- The thumb's root on a robot hand: it swings on the palm and houses the motor that pulls the thumb's tendon.
- Datum: the middle of the swing lug; y outward, z toward the fingers, x across.
- Swing shaft: 5 mm, through the datum, tilted 15° from z toward -x in the x-z plane and locked by a 2 mm cross pin. The gap for the lug is 11.5 mm, between a 14 mm wide pillar, round at the top and straight-sided down to the palm, and a worm wheel's hub; the wheel is 18.4 mm across.
- Swing: from 10° to 100° above the plane of the palm. The pillar's foot lies roughly toward -x at 10° and toward -y at 100°. A 3 x 2 mm magnet in the lug faces the palm's home sensor at 10°.
- Knuckle: a 3 mm pin along x at y 60, z -11.5, and a 2 mm link pin at y 64.5, z -13.8. The thumb's tongue is 8 mm wide, with a pulley rim 3.6 mm wide and 8.6 mm in radius. Open, the thumb's first segment points 5° from y toward z, and its pulley ends 144° further round. It needs a shut stop after 65° of travel.
- Gearmotor: 12 x 10 mm, 27.5 mm long, plus 8.5 mm for the encoder and plug behind it, with a 10 mm spool on its shaft. The spool's far end runs in an 8 x 2.5 mm bearing. Cord pull is 74 N from the motor, and up to 90 N in a knock, before the spool's clutch slips.
- A side cover and a motor clamp each take two M2 screws.
- Swing torque peaks at 0.66 N m. Ten a year.

Only 60 mm separate the swing axis from the knuckle, too little for a motor lying lengthwise with its spool: lug and pulley leave 43 mm, and motor, spool, encoder and plug take 46 mm. I stand it across the base at y 41, in a socket 9 mm deep, with the spool below it.

Curved skin, socket and cord passages in one body suit printed PA12; pin holes are reamed and the spool bearing's seat is milled. The cord leaves the spool through a slot and bends round a 3 mm guide pin at y 49.3 on its way to the pulley. That pin sits in a blind hole, which the cover shuts.

The lug is 16 mm across and 11 mm long, and the body is cut back round it to clear pillar and wheel. At the other end, two 1.75 mm cheeks form the fork with an 8.5 mm gap. They deepen to about 12 mm at the root, because the swing's torque bends them sideways. A web ties the cheeks together and stops the pulley's end when the thumb is shut. One side is cut flat at x -6 for the cover, with a lightening pocket behind it.

CAD program (CadQuery, mm):

```python
"""Thumb base."""

import math
import cadquery as cq

SWING_OPEN = 10
THUMB_TWIST = 15  # turns the thumb's pad toward the fingers
THUMB_JOINT = (60, -11.5)  # the thumb's knuckle: out from the swing axis, toward the fingers
THUMB_OPEN = 5
THUMB_FLEXION = 65
PLAY = 0.25
PRESS = 0.02
LEAD_IN = 0.3
SKIM = 0.01  # holes and seats that fit are printed 0.5 under size, then reamed or milled; the model shows only this last cut
SMALL_INSERT_HOLE = (3, 4.5)
MOTOR_W = 12
MOTOR_H = 10
MAGNET_D, MAGNET_T = 3, 2
PULLEY_R = 6
FLANGE_R = 6.7
BEARINGS = {"683": (3, 7, 3, 4.3, 5.7), "MR63": (3, 6, 2, 3.9, 5.2), "MR85": (5, 8, 2.5, 6, 7), "MR105": (5, 10, 4, 6.4, 8.6), "695": (5, 13, 4, 7.6, 11)}
FINGER_W = 12
TONGUE_W = 8
FORK_W = TONGUE_W + 2 * PLAY
HUB_R = 3.7
PIVOT_D = 3
LINK_PIN_D = 2
CRANK_R = 5
GROUND_ANGLE = -32
LUG_R, LUG_L = 8, 11
BASE_ROWS = [(0, 7, -9, 11, 2.6), (5, 8, -13, 15, 2.8), (12, 9, -16, 17, 3), (20, 10, -18, 14, 3), (31, 10, -19, 15, 3.4), (42, 10, -19, 10, 4), (53, 8, -19, 2, 4)]
THUMB_PULLEY_R = 8
THUMB_WRAP = 144
RIM_W = 3.6
CHEEK_TOP = -4
BASE_END = 53
BASE_DECK = 2
COVER_X = -6
COVER_START = 12
COVER_SCREWS, CLAMP_SCREWS = ((17, -2), (31, -11)), ((37.5, -2), (44.5, -2))
THUMB_MOTOR, GUIDE_PIN, GUIDE_END = (1, 41, -7), (49.3, -10.6), 5
CORD_WAY = (-14.9, -8.4)  # floor and roof of the tendon's way
CLAMP_SEAT = 9.6
SPOOL_D = 10
SPOOL_START = 0.3
SPOOL_HUB = 4.5
DRUM_L = 1.6
SPOOL_FLANGE = 0.5
SPOOL_SHOULDER = 1
WHEEL_D = 18.4
SWING_SHAFT_D = 5
PILLAR_R = 7
CROSS_PIN_D = 2
ROOT_CLEAR = {-1: PILLAR_R + 0.8, 1: WHEEL_D / 2 + 0.6}  # toward the wrist, toward the fingers
ALONG_X = cq.Location((0, 0, 0), (0, 1, 0), 90)  # turns z to +x
ALONG_Y = cq.Location((0, 0, 0), (1, 0, 0), -90)  # turns z to +y


def polar(r, angle):
    return r * math.cos(math.radians(angle)), r * math.sin(math.radians(angle))


THUMB_RIM_R = THUMB_PULLEY_R + FLANGE_R - PULLEY_R - 0.1
SPOOL_JOURNAL = SPOOL_HUB + DRUM_L + SPOOL_FLANGE + SPOOL_SHOULDER
SPOOL_SEAT = SPOOL_START + SPOOL_JOURNAL + BEARINGS["MR85"][2]  # from the gearbox to the shoulder under the bearing


def section(y, half, z0, z1, n):
    """The outline across Y at y. n: 2 an ellipse, 4 nearly square."""
    mid, edges = (z0 + z1) / 2, []
    for high in (z1 - mid, z0 - mid):
        fine = []
        for k in range(401):
            t = k * math.pi / 400
            out = half * math.copysign(abs(math.cos(t)) ** (2 / n), math.cos(t))
            up = high * (math.sin(t) ** (2 / n) if 0 < k < 400 else 0)
            fine.append(cq.Vector(-out, y, mid + up))
        run = [0]
        for a, b in zip(fine, fine[1:]):
            run.append(run[-1] + (b - a).Length)
        points = [fine[0]]
        for k in range(1, 12):
            s = run[-1] * k / 12
            i = max(j for j, r in enumerate(run) if r <= s)
            points.append(fine[i] + (fine[i + 1] - fine[i]) * ((s - run[i]) / (run[i + 1] - run[i])))
        points.append(fine[-1])
        ways = [cq.Vector(0, 0, way * math.copysign(run[-1] / 12, high)) for way in (1, -1)]
        edges.append(cq.Edge.makeSpline(points, tangents=ways, parameters=list(range(13)), scale=False))
    return cq.Wire.assembleEdges(edges)


def even(rows, count=26):
    """Rows at even steps, on curves that pass through the given ones and never overshoot them."""
    steps = [math.hypot(b[0] - a[0], max(abs(v - u) for u, v in zip(a[1:4], b[1:4]))) for a, b in zip(rows, rows[1:])]
    rates = [[(v - u) / h for u, v in zip(a, b)] for a, b, h in zip(rows, rows[1:], steps)]
    slopes = [rates[0], *([2 * p * q / (p + q) if p * q > 0 else 0 for p, q in zip(a, b)] for a, b in zip(rates, rates[1:])), rates[-1]]
    out = []
    for i in range(count):
        s, k = i * sum(steps) / (count - 1), 0
        while k < len(steps) - 1 and s > steps[k]:
            s, k = s - steps[k], k + 1
        t, h = s / steps[k], steps[k]
        out.append([(1 + 2 * t) * (1 - t) ** 2 * a + t * (1 - t) ** 2 * h * p + t * t * (3 - 2 * t) * b + t * t * (t - 1) * h * q for a, b, p, q in zip(rows[k], rows[k + 1], slopes[k], slopes[k + 1])])
    return out


def body(rows):
    """A smooth solid through rows (along, half width, z0, z1, fullness)."""
    return cq.Workplane(obj=cq.Solid.makeLoft([section(*row) for row in even(rows)]))


def block(x, y, z):
    """A box between three pairs of bounds."""
    middle = (sum(x) / 2, sum(y) / 2, sum(z) / 2)
    return cq.Workplane("XY", origin=middle).box(x[1] - x[0], y[1] - y[0], z[1] - z[0])


def bore(place, d, depth, lead_in=0.0):
    """A hole from place along its +z, with a chamfer at its mouth."""
    hole = cq.Workplane("XY").circle(d / 2).extrude(depth)
    if lead_in:
        hole = hole.union(cq.Solid.makeCone(d / 2 + lead_in, d / 2, lead_in))
    return hole.val().moved(place)


def along_x(x, y, z):
    return cq.Location((x, y, z)) * ALONG_X


def pin_hole(at, d, width):
    """A hole across a digit at (y, z), entered from the -x side."""
    return bore(along_x(-width / 2, *at), d - SKIM, width, LEAD_IN)


def across(points, x0, x1, at=(0, 0)):
    """Extrudes a side outline from x0 to x1."""
    return cq.Workplane("YZ", origin=(x0, *at)).polyline(points).close().extrude(x1 - x0)


def band(discs, x0, x1):
    """A band drawn round discs (y, z, radius), listed anticlockwise, from x0 to x1."""
    normals = []
    for (y0, z0, r0), (y1, z1, r1) in zip(discs, discs[1:] + discs[:1]):
        normals.append(math.degrees(math.atan2(z1 - z0, y1 - y0) - math.acos((r0 - r1) / math.hypot(y1 - y0, z1 - z0))))

    def rim(disc, angle):
        u, v = polar(disc[2], angle)
        return disc[0] + u, disc[1] + v

    profile = cq.Workplane("YZ", origin=(x0, 0, 0)).moveTo(*rim(discs[0], normals[-1]))
    for k, disc in enumerate(discs):
        before, after = normals[k - 1], normals[k]
        if k:
            profile = profile.lineTo(*rim(disc, before))
        profile = profile.threePointArc(rim(disc, before + (after - before) % 360 / 2), rim(disc, after))
    return profile.close().extrude(x1 - x0)


UNTWIST = cq.Location((0, 0, 0), (0, 1, 0), -THUMB_TWIST)  # its z is the swing axis
THUMB_GROUND = tuple(u + v for u, v in zip(THUMB_JOINT, polar(CRANK_R, GROUND_ANGLE + THUMB_OPEN)))
THUMB_MAGNET = UNTWIST * cq.Location((0, 0, 0), (0, 0, 1), SWING_OPEN) * cq.Location((0, -LUG_R + 0.2, 0)) * ALONG_Y

x, y, z = THUMB_MOTOR
_, seat_d, seat_l, _, ring_d = BEARINGS["MR85"]
down = cq.Location((x, y, z), (1, 0, 0), 180)
shut = THUMB_OPEN + THUMB_WRAP + THUMB_FLEXION
slot = RIM_W / 2 + 0.4

base = body(BASE_ROWS)
for side, clear in ROOT_CLEAR.items():  # room for the pillars and the wheel
    root = cq.Plane(UNTWIST * cq.Location((0, 0, side * (LUG_L / 2 + 15))))
    base = (
        base.cut(cq.Workplane(root).cylinder(30, clear))
        .cut(cq.Workplane(root).moveTo(0, -5).box(30, 16, 30))
        .cut(cq.Workplane(root).moveTo(-7.5, clear / 2).box(15, clear, 30))
    )
base = base.union(cq.Workplane(cq.Plane(UNTWIST)).cylinder(LUG_L, LUG_R))

# the deck that the motor stands out of
base = base.cut(across([(y - 8, 20), (y - 8, BASE_DECK), (y + 7.6, BASE_DECK), (BASE_END, -5), (BASE_END + 1, -5), (BASE_END + 1, 20)], -12, 12))

base = base.union(band([(BASE_END - 2, -15.5, 1), (*THUMB_GROUND, 2.4), (*THUMB_JOINT, 3.6), (BASE_END - 2, CHEEK_TOP - 1, 1)], -FINGER_W / 2, FINGER_W / 2))
base = base.cut(block((-FORK_W / 2, FORK_W / 2), (BASE_END - 0.2, 70), (-20, 5)))
base = base.cut(bore(along_x(-slot, *THUMB_JOINT), 2 * (THUMB_RIM_R + 0.4), 2 * slot))  # room for the pulley's rim
base = base.union(across([polar(HUB_R + 0.5, shut), polar(8.3, shut), (-1, -4.7)], -FORK_W / 2, FORK_W / 2, at=THUMB_JOINT))  # ties the cheeks, and stops the pulley's end when the thumb is shut
base = base.cut(block((-12, COVER_X), (COVER_START, BASE_END + 1), (-25, 25)))  # the cover's seat

# lightening pocket
pocket = across([(21, -13), (27, -14), (27, -6), (31.5, -6), (31.5, 8), (14, 9), (14, 3), (21, 3)], COVER_X, 6)
base = base.cut(pocket.edges("|X").fillet(1.5))

base = base.cut(block((x - MOTOR_H / 2 - 0.1, x + MOTOR_H / 2 + 0.1), (y - MOTOR_W / 2 - 0.1, y + MOTOR_W / 2 + 0.1), (z, 20)))
base = base.cut(bore(down, SPOOL_D + 0.6, SPOOL_SEAT - seat_l))
base = base.cut(bore(down, seat_d - PRESS - SKIM, SPOOL_SEAT))
base = base.cut(bore(down, ring_d, SPOOL_SEAT + 0.4))
base = base.cut(block((-slot, slot), (y, BASE_END), CORD_WAY))  # the tendon's way
base = base.cut(block((COVER_X, x), (y - 2.5, GUIDE_PIN[0] - PIVOT_D / 2 - 2), CORD_WAY))  # a window to thread it, which ends short of the guide pin's seat
base = base.cut(pin_hole(THUMB_JOINT, PIVOT_D - PRESS, FINGER_W))
base = base.cut(pin_hole(THUMB_GROUND, LINK_PIN_D - PRESS, FINGER_W))
base = base.cut(bore(along_x(COVER_X, *GUIDE_PIN), PIVOT_D - PRESS - SKIM, GUIDE_END - COVER_X, LEAD_IN))  # blind, and shut by the cover
base = base.cut(bore(UNTWIST * cq.Location((0, 0, -LUG_L / 2)), SWING_SHAFT_D + 0.02 - SKIM, LUG_L, LEAD_IN))
base = base.cut(bore(UNTWIST * along_x(-12, 0, 0), CROSS_PIN_D - SKIM, 24))
base = base.cut(bore(THUMB_MAGNET * cq.Location((0, 0, -1)), MAGNET_D + 0.1, MAGNET_T + 1))
for at in COVER_SCREWS:
    base = base.cut(bore(along_x(COVER_X, *at), *SMALL_INSERT_HOLE))  # inserts
base = base.cut(block((CLAMP_SEAT, 12), (y - 6.7, y + 6.7), (-5.2, BASE_DECK)))  # the clamp's seat
for at in CLAMP_SCREWS:
    base = base.cut(bore(along_x(x + MOTOR_H / 2, *at), 3, 4))

result = base
```
